In the head of a lunar boring machine, each cutter spindle is turned by a gear. It meshes with a 21-tooth idler 126 mm away, and on two of the four spindles also with a 42-tooth pinion 147 mm away; all are module 2, 20°. The spindle's seat is 40 mm in diameter with a 12 × 8 × 25 key. Measured from its shoulder, the idler's teeth lie from 4 to 22 mm, and a locknut of 58 mm clamps at 30 mm. Screw heads on a 120 mm circle end 5 mm below the shoulder. The spindle runs at 120 rpm with pulsing torque, and a jam can put 300 Nm on one gear. The head overhangs far, so every kilogram costs balance. Eight a year are made.

A 147 mm centre distance with the 42-tooth pinion gives 105 teeth, which also suits the idler. In a jam the teeth push with 300 / 0.105 = 2,860 N. On 18 mm of width that bends them with about 180 MPa. With pulsing torque as well, I choose 16MnCr5, case-hardened for hard flanks on a tough core.

A solid disc of this size weighs 4.9 kg. I recess it from one side between a 66 mm boss and a 192 mm rim, down to a 6 mm web, which saves 2.4 kg. Twenty-one 25 mm holes in the web, in two rings, save another 0.5 kg. Under the tooth roots 6.5 mm of rim remains.

The boss is 30 mm long, from the spindle's shoulder to the locknut, so the gear is clamped square. The blank is turned, lightened and broached, then hobbed and hardened. The bore is ground last, to remove what hardening distorts.

The part in CadQuery (millimetres):

```python
"""Spindle gear: the spindle's shoulder is at z = 28, and z points toward the locknut."""

import math
import cadquery as cq

KEYS = {15: (5, 5, 3), 20: (6, 6, 3.5), 25: (8, 7, 4), 32: (10, 8, 5), 40: (12, 8, 5)}  # DIN 6885: width, height, depth in the shaft
MODULE = 2
SPINDLE_TEETH = 105
BACKLASH = 0.2
TRAIN_Z = 32
TRAIN_W = 18
GEAR_WEB = 6
GEAR_RIM = 192
GEAR_BOSS = 66
GEAR_SEAT = 40


def keyway_top(d):
    return d / 2 - KEYS[d][2] + KEYS[d][1] + 0.3


def teeth(module, count, z=0, backlash=BACKLASH):
    """Involute spur teeth, 20 degrees, the first on +x."""
    pitch = module * count / 2
    base, root, tip = pitch * math.cos(math.radians(20)), pitch - 1.25 * module, pitch + module
    middle = (root + tip) / 2

    def involute(r):
        a = math.acos(base / r)
        return math.tan(a) - a

    def half(r):
        return (math.pi * module / 2 - backlash / 2) / (2 * pitch) + involute(pitch) - involute(r)

    def point(r, angle):
        return (r * math.cos(angle), r * math.sin(angle))

    outline = cq.Workplane("XY", origin=(0, 0, z)).moveTo(*point(root, -half(root)))
    for k in range(count):
        mid = 2 * math.pi * k / count
        if k:
            outline = outline.lineTo(*point(root, mid - half(root)))
        outline = (
            outline.threePointArc(point(middle, mid - half(middle)), point(tip, mid - half(tip)))
            .lineTo(*point(tip, mid + half(tip)))
            .threePointArc(point(middle, mid + half(middle)), point(root, mid + half(root)))
        )
    return outline.close()


GEAR_HUB_Z, GEAR_END_Z = TRAIN_Z - 4, TRAIN_Z + TRAIN_W + 8
GEAR_WINDOWS = ((154, 14, 0), (96, 7, 13))  # bolt circles: diameter, count, first angle

hub_plane = cq.Workplane("XY", origin=(0, 0, GEAR_HUB_Z))
hub_height = GEAR_END_Z - GEAR_HUB_Z

gear = teeth(MODULE, SPINDLE_TEETH, TRAIN_Z).extrude(TRAIN_W)
gear = gear.union(hub_plane.circle(GEAR_BOSS / 2).extrude(hub_height))
gear = gear.cut(cq.Workplane("XY", origin=(0, 0, GEAR_HUB_Z)).circle(GEAR_SEAT / 2).extrude(hub_height))
gear = gear.cut(
    cq.Workplane("XY", origin=(0, 0, TRAIN_Z + GEAR_WEB))
    .circle(GEAR_RIM / 2)
    .circle(GEAR_BOSS / 2)
    .extrude(TRAIN_W)
)
for d, count, first in GEAR_WINDOWS:
    gear = gear.cut(
        cq.Workplane("XY", origin=(0, 0, TRAIN_Z))
        .polarArray(d / 2, first, 360, count)
        .circle(25 / 2)
        .extrude(TRAIN_W)
    )
gear = gear.cut(
    cq.Workplane("XY", origin=(0, 0, GEAR_HUB_Z))
    .box(keyway_top(GEAR_SEAT), KEYS[GEAR_SEAT][0], hub_height, centered=(False, True, False))
)

result = gear
```
